We need 3,000 seals a year for the front housing of a robotic mower, which is washed with a hose. The housing has a flat rim 3 mm wide, whose outer edge runs through these corners, in mm as x/y/corner radius from the drive axle and the centre line: -386/52/60, -374/130/80, -364/186/10, -284/186/16, -284/82/10, -80/82/16, -57/46/8, and their mirror images. The cover lies 2 mm above the rim, held there by solid posts. It reaches 2 mm outside that edge, and a lip on its underside runs 3.5 mm inside it. The seal must hang on the cover by itself while the cover is lowered, with wiring below, and again after service.

Long moulded rims are never quite flat, and the posts fix the gap at 2 mm. A cord would need a groove that a 3 mm rim has no room for. I use a flat frame of closed-cell foam, 3 mm thick, which is squeezed by a third and follows the waves.

It runs from 1.6 mm outside the rim's edge to 3.8 mm inside, a band of 5.4 mm. The rim is covered with some to spare on both sides, and the foam stays under the cover.

The inner edge is 0.3 mm smaller than the cover's lip all round, but that does not hold the frame up. It stretches the foam by only 2π x 0.3 = 1.9 mm in about 1.3 m, or 0.15%, which is less than the error of the cut, and at the two inward corners, -284/82 and its mirror image, a stretched frame pulls away from the lip. With that grip alone, the seal could drop off while the cover is lowered. So the foam has a self-adhesive backing over the whole face toward the cover, of a grade that holds on the cover's polypropylene; the lip only guides the frame into place. The cover is wiped with alcohol first, and the frame is pressed on all round. It then stays on the cover when the housing is opened for service. A steel-rule die cuts it in one piece, with no joint in a corner to leak.

CAD program (CadQuery, mm):

```python
"""Deck gasket."""

import math
import cadquery as cq

GASKET_T = 3
GASKET_GRIP = 0.3  # the frame's inner edge is so much smaller than the cover's lip, all round
DECK_NOSE = -386
DECK_TAIL = -57
DECK_HALF = [(DECK_NOSE, 52, 60), (-374, 130, 80), (-364, 186, 10), (-284, 186, 16), (-284, 82, 10), (-80, 82, 16), (DECK_TAIL, 46, 8)]


def mirrored(half):
    return half + [(x, -y, *rest) for x, y, *rest in reversed(half)]


def outline(corners, grow=0.0):
    """A closed wire through clockwise corners (x, y, radius), moved outward by grow."""
    points = [cq.Vector(x, y) for x, y, _ in corners]
    bends = []
    for k, (p, (_, _, r)) in enumerate(zip(points, corners)):
        u = (p - points[k - 1]).normalized()
        v = (points[(k + 1) % len(points)] - p).normalized()
        turn = math.atan2(u.cross(v).z, u.dot(v))
        p = p + cq.Vector(-u.y - v.y, u.x + v.x) * (grow / (1 + u.dot(v)))
        r = r - grow * math.copysign(1, turn)
        reach = r * math.tan(abs(turn) / 2)
        middle = p + (v - u).normalized() * (r * (1 / math.cos(turn / 2) - 1))
        bends.append((p - u * reach, middle, p + v * reach))

    start = bends[-1][2]
    path = cq.Workplane("XY").moveTo(start.x, start.y)
    for a, middle, b in bends:
        path = path.lineTo(a.x, a.y).threePointArc((middle.x, middle.y), (b.x, b.y))
    return path.close()


plan = mirrored(DECK_HALF)
outer = 1.6
inner = -3.5 - GASKET_GRIP
thickness = GASKET_T  # the top face, toward the cover, has the self-adhesive backing

result = (
    outline(plan, outer)
    .extrude(thickness)
    .cut(outline(plan, inner).extrude(thickness))
)
```
